Front half of a palletizing robot's hollow column. Dimensions count from the column's foot, its centreline and the turning axis.

- The column is 2,700 mm high and 500 mm wide. Its front face lies 140 mm before the axis. The back half's edges meet this part 40 mm before the axis.
- Two rail pads are welded to the face, from 175 to 220 mm either side of the centre. The carriage tilts the column with 4,500 N·m at rest and 5,900 N·m in motion.
- A chain wheel inside, with its chain 168 mm across and 42 mm wide, reaches out through the face. Its axis is 229 mm up and 47.6 mm behind the face's inner side. It must move down by 40 mm. The set screw in its hub stands 30 mm to the right of the centre.
- The wheel's two bearings are bolted to the wall with M14 bolts, 74 mm either side and 63.5 mm above and below the axis.
- A 25 mm service bar passes through, 82 mm to the right and 1,341 mm up. While the chain is open, the counterweight stands on the bar, and the carriage with its arm rests on the bar's front end.
- Two 4 mm switch leads come out 158 mm to the right, 170 mm up, through a rubber grommet for a 20 mm hole.
- 120 a year.

Bending a channel gives the face and both corners without a seam beside the rails. It is laser cut from 8 mm S235 and bent with a 10 mm inner radius, with sides 100 mm deep to the seam. In the closed box 5,900 N·m makes about 6 MPa beside the wheel's window, so the wall has ample strength; its thickness serves stiffness and gives the pads a firm base.

The wheel's window is 76 × 210 mm. At the wall the chain's arc is about 138 mm high, and with 40 mm of travel it sweeps 178 mm, which leaves 16 mm at each end. The window stands 8 mm off centre, to the right, where a key also reaches the set screw in the wheel's hub.

The four bolt holes are slots 15.5 mm wide, with 40 mm between their end centres, so the bearings slide down with the wheel. The service bar gets a 26 mm hole and the switch leads a 20 mm one. Even 10 kN on this wall would press the bar's 25 × 8 mm seat with only 50 MPa. All openings are cut in the flat sheet.

CAD program (CadQuery, mm):

```python
"""Column front."""

import cadquery as cq

DECK_Z, DECK_T, DECK_SEAT = 480, 25, 2  # deck in the robot's base, from which the height of the column's foot adds up
TURN_BOX_Z = DECK_Z + DECK_T - DECK_SEAT
TURN_BOX_H = 145
TABLE_T = 25
TABLE_RECESS = 3
TABLE_Z = TURN_BOX_Z + TURN_BOX_H - TABLE_RECESS
FLANGE_T = 20
FLANGE_Z = TABLE_Z + TABLE_T
COLUMN_W, COLUMN_D, COLUMN_H, COLUMN_WALL, COLUMN_BEND = 500, 280, 2700, 8, 10
COLUMN_Z = FLANGE_Z + FLANGE_T
COLUMN_TOP = COLUMN_Z + COLUMN_H
COLUMN_SEAM = -40  # the two channels meet on the narrow sides
FACE_Y = -COLUMN_D / 2
TOP_T = 20
TOP_Z = COLUMN_TOP + TOP_T
STRIKER = 50
STRIKER_X = 82
STRIKER_Z = 60
SWITCH_PORT, SMALL_PORT = (158, 860), 20
CARRIAGE_Z = 1960
CHAIN_PITCH, CHAIN_LINKS, SPROCKET_TEETH = 19.05, 300, 25
CHAIN_RUN = (CHAIN_LINKS - SPROCKET_TEETH) / 2  # pitches between the shafts
PILLOW_BOLTS = 127
PILLOW_X = 74
WORM_FOOT = 103
WORM_PAD_T = 25
HEAD_Z = TOP_Z + WORM_PAD_T + WORM_FOOT
IDLER_Z = HEAD_Z - CHAIN_RUN * CHAIN_PITCH  # return wheel at the column's foot
TAKE_UP, IDLER_WINDOW = 40, (76, 170)  # two swing bolts draw it down: 80 mm of chain, twice what a pair of links is long
ANCHOR = (104, 60, 30)
WEIGHT_LINK = 231
WEIGHT_T = 50
WEIGHTS = 5
WEIGHT_END = 25
WEIGHT_TOP = HEAD_Z - (CHAIN_LINKS - SPROCKET_TEETH / 2 - WEIGHT_LINK - 0.5) * CHAIN_PITCH - ANCHOR[1] / 2
WEIGHT_FOOT = WEIGHT_TOP - WEIGHTS * WEIGHT_T - 2 * WEIGHT_END
PARKING_D = 25
PARKING_HOLE = 26
PARKING_GAP = 50  # when the carriage rests on the service bar, the counterweight hangs this far over the bar, less the chain's wear (27 at 1 %), and is let down onto it by long screws
PARKING_Z = round((CARRIAGE_Z + STRIKER_Z - STRIKER / 2 + WEIGHT_FOOT - PARKING_GAP - PARKING_D) / 2)
CLEAR = {4: 4.5, 5: 5.5, 6: 6.6, 8: 9, 10: 11, 12: 13.5, 14: 15.5, 16: 17.5, 20: 22}
SIDES = (-1, 1)


def corners_of(w, h):
    return [(x * w / 2, y * h / 2) for x in SIDES for y in SIDES]


def column_block(inset, radius):
    """A block from the column's face to the seam, inset from the outside, with its two front edges rounded."""
    y = FACE_Y + inset
    return (
        cq.Workplane("XY", origin=(0, y, 0))
        .box(COLUMN_W - 2 * inset, COLUMN_SEAM - y, COLUMN_H, centered=(True, False, False))
        .edges("|Z and <Y")
        .fillet(radius)
    )


IDLER_BOLTS = [(x, IDLER_Z + z) for x, z in corners_of(2 * PILLOW_X, PILLOW_BOLTS)]

channel = column_block(0, COLUMN_BEND + COLUMN_WALL).cut(column_block(COLUMN_WALL, COLUMN_BEND))

# the return wheel reaches through the wall
face = cq.Workplane("XZ", origin=(0, FACE_Y, 0))
window = (
    face.center(8, IDLER_Z - TAKE_UP / 2 - COLUMN_Z)
    .rect(IDLER_WINDOW[0], IDLER_WINDOW[1] + TAKE_UP)
    .extrude(-COLUMN_WALL)
    .edges("|Y")
    .fillet(10)
)
slots = (
    face.pushPoints([(x, z - TAKE_UP / 2 - COLUMN_Z) for x, z in IDLER_BOLTS])
    .slot2D(TAKE_UP + CLEAR[14], CLEAR[14], 90)
    .extrude(-COLUMN_WALL)
)
parking = face.moveTo(STRIKER_X, PARKING_Z - COLUMN_Z).circle(PARKING_HOLE / 2).extrude(-COLUMN_WALL)
port = face.moveTo(SWITCH_PORT[0], SWITCH_PORT[1] - COLUMN_Z).circle(SMALL_PORT / 2).extrude(-COLUMN_WALL)

result = channel.cut(window).cut(slots).cut(parking).cut(port)
```
